A drone's slide-in battery pack needs the upper half of its case. Datum: x from the pack's nose, z from the joint between the halves, in mm.

1. Lower half: rim 27.6 wide, square at the nose, its tail bowed to x 80.4 on a 37 radius. Three tabs on it stand up to z 1.5 just inside this half's walls: one on each side at x 6, and one at the middle of the tail. The halves are joined for good.
2. The pack slides in a tunnel whose ceiling is at z 11.7. Near the tunnel's mouth two rails, at y 12 and -12, hang down to z 11.55.
3. Cell: 60 x 24, x 15 to 75, top at z 9.0, 31 g. A crash must not drive it into the circuit board.
4. Circuit board: x 1.2 to 13.6, half-width 12.4, top at z 6.2. It rests on ribs and must not lift.
5. Power socket: x 1.2 to 5.6, y 0.5 to 10.5, top at z 10.55. Blades enter it from the nose.
6. Micro-USB socket: upright at (6, -7), lip 3.0 along x and 8.0 along y, top at z 11.1.
7. A sensor's leads run forward off the cell at y 7.3.
8. A label goes on top.
9. 100,000 a year.

The two sockets and the cell shape this half. It is an ABS moulding with 1.0 mm sides, and its top at z 11.35 leaves 0.35 mm under the tunnel's ceiling and 0.2 mm under the two rails. ABS also welds well to a lower half of the same plastic. A flat rim would spread the ultrasound over its whole 1.0 mm width and melt unevenly, so an energy director runs all round it: a pointed ridge 0.3 mm high and 0.4 mm wide at its root. It melts first and spreads to a film of at most 0.07 mm between the halves, which still leaves 0.13 mm under the rails.

A notch in the upper front edge leaves the power socket open to the nose. The micro-USB socket comes up through its own opening, with 0.25 mm of room round its lip.

Cross walls hang from the ceiling 0.3 mm from each end of the cell. The front one keeps it off the circuit board in a crash, with a 3.2 mm gap at y 7.3 for the sensor's leads. The rear one is backed by a rib that runs to the tail wall. Four short ribs reach down to the board and hold it on its supports. The label lies in a recess 0.25 mm deep, so that its edges do not catch in the tunnel.

CAD program (CadQuery, mm):

```python
"""Pack top. The joint between the halves, z 0 in the brief, lies at z 18.8 here."""

import math
import cadquery as cq

THIN = 1.0  # the case's sides
RIB = 1.0
DRAFT = 0.6  # degrees, on the sides, the ribs and the power socket's notch
TAPER = math.tan(math.radians(DRAFT))
FLOOR_Z = 13.1  # the pack slides on this
LOW_SEAM = 18.8
TUNNEL_TOP = 30.5
PACK_L, PACK_HALF, PACK_BOW = 77.8, 13.8, 4.8  # the bow is the corner that its round end lies in
PACK_Z = (FLOOR_Z + 0.1, TUNNEL_TOP - 0.35)  # its case is parted all round at LOW_SEAM
PACK_END_R = 37
LABEL = (20.0, 67.5, 9.5)
CELL = (60.0, 24.0, 11.0)
CELL_X = 15.0
CELL_STOP_HALF = 9.0
THERMISTOR_AT = (26.0, 7.3)
CHARGER_HALF = 12.4
CHARGER_Z = 24.2
CHARGER_T = 0.8
CHARGER_RIB_Y = 10.9
CHARGER_TOP = CHARGER_Z + CHARGER_T
CHARGER_CLIP_X = 2.9
SOCKET_L, SOCKET_Y, USB_AT = 5.6, (0.5, 10.5), (6.0, -7.0)
USB_LIP, USB_GAP = (3.0, 8.0), 0.25  # the micro-USB socket's flared mouth, and the room round it
WELD_H, WELD_TIP = 0.3, 0.05  # the energy director's height, and the width of its tip

PACK_END = PACK_L + PACK_BOW - PACK_END_R * (math.hypot(1, PACK_BOW / PACK_HALF) - 1)


def pack_plan(inset, z):
    """The pack's closed outline at height z, with its sides moved inward by inset."""
    lean = math.atan(PACK_BOW / PACK_HALF)
    half = PACK_HALF - inset
    tip = PACK_L + PACK_BOW - inset / math.cos(lean)
    end_r, r = PACK_END_R - inset, max(0.9 - inset, 0.2)
    shoulder = tip - r / math.cos(lean) - (half - r) * math.tan(lean)
    # each corner's centre, radius, and first and last angle
    arcs = [
        (tip - end_r / math.cos(lean), 0, end_r, -lean, lean),
        (shoulder, half - r, r, lean, math.pi / 2),
        (inset + r, half - r, r, math.pi / 2, math.pi),
        (inset + r, r - half, r, math.pi, 1.5 * math.pi),
        (shoulder, r - half, r, 1.5 * math.pi, 2 * math.pi - lean),
    ]
    plan = cq.Workplane("XY", origin=(0, 0, z))
    for k, (x, y, radius, a, b) in enumerate(arcs):
        start, middle, end = [
            (x + radius * math.cos(t), y + radius * math.sin(t)) for t in (a, (a + b) / 2, b)
        ]
        plan = plan.lineTo(*start) if k else plan.moveTo(*start)
        plan = plan.threePointArc(middle, end)
    return plan.close().val()


def prism(z0, z1, inset0, inset1):
    """The pack's outline drawn from z0 to z1; its draft is the difference of the two insets."""
    return cq.Workplane(obj=cq.Solid.makeLoft([pack_plan(inset0, z0), pack_plan(inset1, z1)], True))


def pack_top(inset=0.0):
    z0, z1 = LOW_SEAM - bool(inset), PACK_Z[1] - 1.2 * inset
    return prism(z0, z1, inset, inset + TAPER * (z1 - z0))


def weld_ridge():
    """The energy director: a ridge of 60 degrees along the middle of the rim, which melts into the lower half's."""
    tip, root = LOW_SEAM - WELD_H, LOW_SEAM + 0.1
    narrow, wide = WELD_TIP / 2, WELD_TIP / 2 + (root - tip) * math.tan(math.radians(30))
    return prism(tip, root, THIN / 2 - narrow, THIN / 2 - wide).cut(
        prism(tip, root, THIN / 2 + narrow, THIN / 2 + wide)
    )


def drafted(length, width, x, y, z0, z1):
    """A block centred on x, y that widens from z0 up to z1."""
    grow = 2 * TAPER * (z1 - z0)
    return (
        cq.Workplane("XY", origin=(x, y, z0))
        .rect(length, width)
        .workplane(offset=z1 - z0)
        .rect(length + grow, width + grow)
        .loft(ruled=True)
    )


def rib(a, b, z):
    """A drafted rib from a to b in plan, along x or y, rooted in the roof and RIB thick at its free edge z."""
    length, width = abs(b[0] - a[0]) or RIB, abs(b[1] - a[1]) or RIB
    return drafted(length, width, (a[0] + b[0]) / 2, (a[1] + b[1]) / 2, z, PACK_Z[1] - 1)


def socket_notch():
    x0, x1 = -5, SOCKET_L + 0.1
    y0, y1 = SOCKET_Y[0] - 0.1, SOCKET_Y[1] + 0.1
    return drafted(x1 - x0, y1 - y0, (x0 + x1) / 2, (y0 + y1) / 2, CHARGER_TOP - 0.05, 35)


top = pack_top().faces(">Z").edges().fillet(0.6)
top = top.cut(pack_top(THIN)).union(weld_ridge())

# parts the cell from the charge board
gap = (THERMISTOR_AT[1] - 1.6, THERMISTOR_AT[1] + 1.6)
for a, b in ((-12.9, gap[0]), (gap[1], 12.9)):
    top = top.union(rib((CELL_X - 0.8, a), (CELL_X - 0.8, b), CHARGER_Z - 2))

back = CELL_X + CELL[0] + 0.8  # a wall takes the cell's end in a crash
top = top.union(rib((back, -CELL_STOP_HALF), (back, CELL_STOP_HALF), LOW_SEAM + 1.7))
top = top.union(rib((back, 0), (PACK_END - 0.7, 0), LOW_SEAM + 1.7))

# these hold the charge board down
for y in (-CHARGER_RIB_Y, CHARGER_RIB_Y):
    top = top.union(rib((CELL_X - 3, y), (CELL_X - 0.8, y), CHARGER_TOP + 0.02))
clip = rib((CHARGER_CLIP_X, CHARGER_HALF - 1.1), (CHARGER_CLIP_X, PACK_HALF - 0.6), CHARGER_TOP + 0.02)
top = top.union(clip).union(clip.mirror("XZ"))

label = (
    cq.Workplane("XY", origin=((LABEL[0] + LABEL[1]) / 2, 0, PACK_Z[1] - 0.25))
    .rect(LABEL[1] - LABEL[0], 2 * LABEL[2])
    .extrude(5)
    .edges("|Z")
    .fillet(1.2)
)
usb_lip = (
    cq.Workplane("XY", origin=(USB_AT[0], USB_AT[1], 27))
    .rect(USB_LIP[0] + 2 * USB_GAP, USB_LIP[1] + 2 * USB_GAP)
    .extrude(8)
    .edges("|Z")
    .fillet(0.2 + USB_GAP)
)
top = top.cut(label).cut(socket_notch()).cut(usb_lip)

result = top
```
